A servo motor's fixed core, 56 mm long, is a stack of these sheets. It carries twelve coils, one on each tooth, round a ten-pole magnet rotor.

- Rotor: 70 mm across, 3,000 rpm, so the field alternates at 250 Hz.
- Housing bore: 118 mm, in aluminium; the core is shrunk in with 0.09 mm of grip on two lands of the bore. Between them it is bonded with epoxy cured at 130 °C, which keeps the joint tight when the housing is hot.
- Coils: 50 turns of 1.0 mm wire per tooth, laid by a 2.2 mm wide needle that enters from the bore.
- Insulating paper 0.25 mm thick lines each slot and wraps the tooth tips.
- Stacking and winding fixtures locate the core by a 3 mm wide key on its outside.
- Torque on the whole core: 24.5 N m.
- Sheets for 3,000 cores a year.

At 250 Hz iron loss matters, so the sheet is M270-35A, 0.35 mm thick, and 160 make the stack. With this many a year, it is stamped: slots and key notch first, then the bore, then the outline.

The 71.2 mm bore leaves an air gap of 0.6 mm. Teeth are 9.5 mm wide. Each tooth's flux splits two ways behind it, so the yoke needs at least half that width; it has 5.3 mm at its thinnest, behind the middle of a slot.

Tooth tips are 15 mm wide, which leaves slot mouths of 3.5 mm. With paper on both sides about 3 mm remains, enough for the 2.2 mm needle.

The outside is 118.09 mm, for the shrink fit. The key notch, 3 mm wide and 1.2 mm deep, lies behind a tooth, where the steel is deepest. Slot corners have a 0.5 mm radius, which spares the punch and the paper.

The part in FreeCAD (millimetres):

```python
"""Stator lamination."""

import math
import FreeCAD as App
import Part
from FreeCAD import Vector

REGISTER_D = 118
SLOTS = 12
STATOR_SHEET = 0.35  # thin, low-loss steel for 250 Hz
STATOR_SHRINK = 0.09  # on two lands, which centre the core
KEY_NOTCH = (3, 1.2)  # for the stacking, winding and shrinking fixtures: width, depth
STATOR_BORE = 71.2
TOOTH_W = 9.5
TIP_W = 15
TIP_BACK = 37.8
YOKE_AT = 52
SLOT_R = 0.5


def tan(degrees):
    return math.tan(math.radians(degrees))


def polar(radius, degrees):
    return radius * math.cos(math.radians(degrees)), radius * math.sin(math.radians(degrees))


def turned_by(point, degrees):
    c, s = polar(1, degrees)
    return (point[0] * c - point[1] * s, point[0] * s + point[1] * c, *point[2:])


def outline(points):
    """A face through points; a third number rounds that corner."""
    spots = [Vector(p[0], p[1], 0) for p in points]
    corners = []
    for i, p in enumerate(points):
        spot = spots[i]
        if len(p) < 3:
            corners.append((spot, None, spot))
            continue
        radius = p[2]
        back = (spots[i - 1] - spot).normalize()
        ahead = (spots[(i + 1) % len(spots)] - spot).normalize()
        half = back.getAngle(ahead) / 2
        reach = radius / math.tan(half)
        middle = spot + (back + ahead).normalize() * (radius / math.sin(half) - radius)
        corners.append((spot + back * reach, middle, spot + ahead * reach))

    edges = []
    for i, (start, middle, end) in enumerate(corners):
        edges.append(Part.LineSegment(corners[i - 1][2], start).toShape())
        if middle is not None:
            edges.append(Part.Arc(start, middle, end).toShape())
    return Part.Face(Part.Wire(edges))


STATOR_D = REGISTER_D + STATOR_SHRINK


def slot_side(flank):
    """A slot's outline from its side along the tooth on +X."""
    return [*flank, *[turned_by((p[0], -p[1], *p[2:]), 360 / SLOTS) for p in reversed(flank[:-1])]]


def slot_wall(inset=0):
    """From behind the tooth's tip to the middle of the slot's floor."""
    tip, side, yoke = TIP_BACK + inset, TOOTH_W / 2 + inset, YOKE_AT - inset
    return [(tip, side, SLOT_R - inset), (yoke, side, SLOT_R - inset), (yoke, yoke * tan(180 / SLOTS), 2 - inset)]


def slot_outline():
    """The slot that follows the tooth on +X, run out into the bore."""
    return slot_side([(STATOR_BORE / 2 - 4, TIP_W / 2), (TIP_BACK, TIP_W / 2, SLOT_R), *slot_wall()])


def key_notch():
    """Behind the tooth on +Y."""
    half, floor, beyond = KEY_NOTCH[0] / 2, STATOR_D / 2 - KEY_NOTCH[1], STATOR_D / 2 + SLOT_R
    return [(-half, floor, SLOT_R), (half, floor, SLOT_R), (half, beyond, SLOT_R), (-half, beyond, SLOT_R)]


origin, axis = Vector(0, 0, 0), Vector(0, 0, 1)
up = Vector(0, 0, STATOR_SHEET)

# the cylinders' seams lie in the key notch and in a slot's mouth
disc = Part.makeCylinder(STATOR_D / 2, STATOR_SHEET).rotated(origin, axis, 90)
bore = Part.makeCylinder(STATOR_BORE / 2, STATOR_SHEET).rotated(origin, axis, 180 / SLOTS)
slot = outline(slot_outline()).extrude(up)
slots = [slot.rotated(origin, axis, i * 360 / SLOTS) for i in range(SLOTS)]
notch = outline(key_notch()).extrude(up)

lamination = disc.cut(bore).cut(slots).cut(notch)

result = lamination
Part.show(result)
```
